- Keeps the electrical noise of a video processor and its power converters away from microphones nearby. Datum: centre of the shielded area on the circuit board.
- It is soldered to the board on all four sides, by its lower edges.
- The processor is 8 × 8 and 0.9 high, centred 0.8 to one side along the long axis. A soft, electrically insulating heat pad of 8 × 8, 1.0 thick, stands on it and must pass through to a metal block, whose face is 7.9 × 7.9, centred over the processor and 1.65 above the board.
- Parts under it are up to 1.2 high.
- Room along the long axis: 24.2 between two rubber microphone boots.
- 100,000 a year, placed by machine.

Sheet steel that solders well is enough here, so the can is stamped from 0.3 DC01 in a progressive die and tinned.

It is 23.4 × 15.6 and 1.6 high, which leaves 1.3 inside and stays 0.05 under the metal block. A window of 8.6 lies over the processor, 0.8 off centre, and gives the heat pad 0.3 a side as it is laid in. Squeezed to 0.75, the pad swells by more than that and touches the window's edge, which does no harm, since it is soft and insulates. Solder under the skirts can use up the 0.05 below the block, but the block's face is 0.35 a side smaller than the window and so does not meet the lid.

The four skirts fold down with an inside radius equal to the sheet. They stop 0.5 short of the lid's corners, so the bends do not tear into each other. Each long skirt has a gap of 4.0 in its middle, where the strip carries the can through the die until it is parted off. The flat lid beside the window gives the placing nozzle its grip.

The part in CadQuery (millimetres):

```python
"""Shield can. A lid with four skirts; the heat spreader reaches the processor through its window."""

import math

import cadquery as cq

CHIP_AT = (0.8, 5.0)
CAN_Y, CAN_W, CAN_L, CAN_H, CAN_T, CAN_WINDOW, CAN_GAP, CAN_RELIEF = 5.0, 23.4, 15.6, 1.6, 0.3, 8.6, 4.0, 0.5


def can_lid():
    """Half sizes of the shield's flat lid, inside its bends."""
    return CAN_W / 2 - 2 * CAN_T, CAN_L / 2 - 2 * CAN_T


def skirt(reach, start, end):
    """A bend and its wall, beyond the lid's edge at x = reach, from y = -start to y = -end."""
    bend_z = CAN_H - 2 * CAN_T
    mid = math.sqrt(0.5)
    return (
        cq.Workplane("XZ", origin=(0, -start, 0))
        .moveTo(reach, CAN_H)
        .threePointArc((reach + 2 * CAN_T * mid, bend_z + 2 * CAN_T * mid), (reach + 2 * CAN_T, bend_z))
        .lineTo(reach + 2 * CAN_T, 0)
        .lineTo(reach + CAN_T, 0)
        .lineTo(reach + CAN_T, bend_z)
        .threePointArc((reach + CAN_T * mid, bend_z + CAN_T * mid), (reach, CAN_H - CAN_T))
        .close()
        .extrude(end - start)
    )


half_x, half_y = can_lid()
window = (
    cq.Workplane("XY")
    .box(CAN_WINDOW, CAN_WINDOW, 4 * CAN_H)
    .edges("|Z")
    .fillet(0.6)
    .translate((-CHIP_AT[0], CHIP_AT[1] - CAN_Y, 0))
)
can = (
    cq.Workplane("XY", origin=(0, 0, CAN_H - CAN_T))
    .rect(2 * half_x, 2 * half_y)
    .extrude(CAN_T)
    .cut(window)
)
for turn in (0, 180):
    side = skirt(half_x, CAN_RELIEF - half_y, half_y - CAN_RELIEF)
    can = can.union(side.rotate((0, 0, 0), (0, 0, 1), turn))
for turn in (90, 270):
    for start, end in ((CAN_GAP / 2, half_x - CAN_RELIEF), (CAN_RELIEF - half_x, -CAN_GAP / 2)):
        can = can.union(skirt(half_y, start, end).rotate((0, 0, 0), (0, 0, 1), turn))

result = can
```
